This pin lets a robot's wheel arm rock by 4.9° each way in a bracket. The bracket's two cheeks have 12 mm bores in line, with a gap of 20.2 mm between them and 39 mm over their outer faces. The arm turns on 12 mm bronze bushes that fill the gap. When the robot is about to tip, the pivot carries 500 N. The pin must not creep out or turn with the arm, yet a service fitter has to draw it from one side, where the bracket's face has an M4 thread 10 mm above the axis. Yearly need: 240.

Strength is not the issue. Taken as a point load over about 30 mm between the cheeks, 500 N bends a 12 mm pin with some 3.7 N m, or 22 MPa. What matters is a smooth, hard-wearing surface for the bronze, so the pin is C45 steel, turned, ground to 11.97 mm and blackened. That leaves 0.03 mm in the bores, and it slides in by hand.

The shank is 39 mm long and ends flush with the far cheek. A flange 3 mm thick stops it on the near one. A single M4 screw through the flange, 10 mm off the axis, keeps the pin from moving out and from turning. The screw's 7 mm head reaches 13.5 mm from the axis, so the flange is 28 mm across. Chamfers of 0.5 mm lead the tip through the bushes.

A groove 2 mm wide and 0.3 mm deep is turned into the shank right against the flange. Without it the two would meet in a sharp corner, which a grinding wheel can't reach, and the near bore has no chamfer to take what the wheel leaves there, so the flange would stand off the cheek. The groove's own corner radius is 0.2 mm at most, less than its depth, so it stays clear of the bore's edge.

The model, in CadQuery:

```python
"""Pivot pin. z = 0 is the outer face of the bracket's near cheek, the shank runs toward -z, and x points up; a screw through its flange keeps it in, and keeps it from turning."""

import cadquery as cq

CLEAR = {2.5: 2.9, 3: 3.4, 4: 4.5, 5: 5.5, 6: 6.6, 8: 9.0}
LEAD_IN = 0.5
PIVOT_D = 12
PIVOT_FLANGE = (28, 3)
PIVOT_BOLT = 10
PIVOT_SHANK = PIVOT_D - 0.03
PIVOT_GROOVE = (2, 0.3)  # width and depth of the grinding wheel's run-out; corner radius 0.2 at most
CLEVIS_IN = 22
CLEVIS_OUT = 17

shank = PIVOT_SHANK

(across, thick), (wide, deep), tip = PIVOT_FLANGE, PIVOT_GROOVE, -CLEVIS_IN - CLEVIS_OUT

result = (
    cq.Workplane("XY", origin=(0, 0, tip))
    .circle(shank / 2)
    .extrude(-wide - tip)
    .faces(">Z")
    .workplane()
    .circle(shank / 2 - deep)
    .extrude(wide)
    .faces(">Z")
    .workplane()
    .circle(across / 2)
    .extrude(thick)
    .faces("<Z or >Z")
    .edges()
    .chamfer(LEAD_IN)
    .faces(">Z")
    .workplane(origin=(0, 0, thick))
    .pushPoints([(PIVOT_BOLT, 0)])
    .hole(CLEAR[4], thick)
)
```
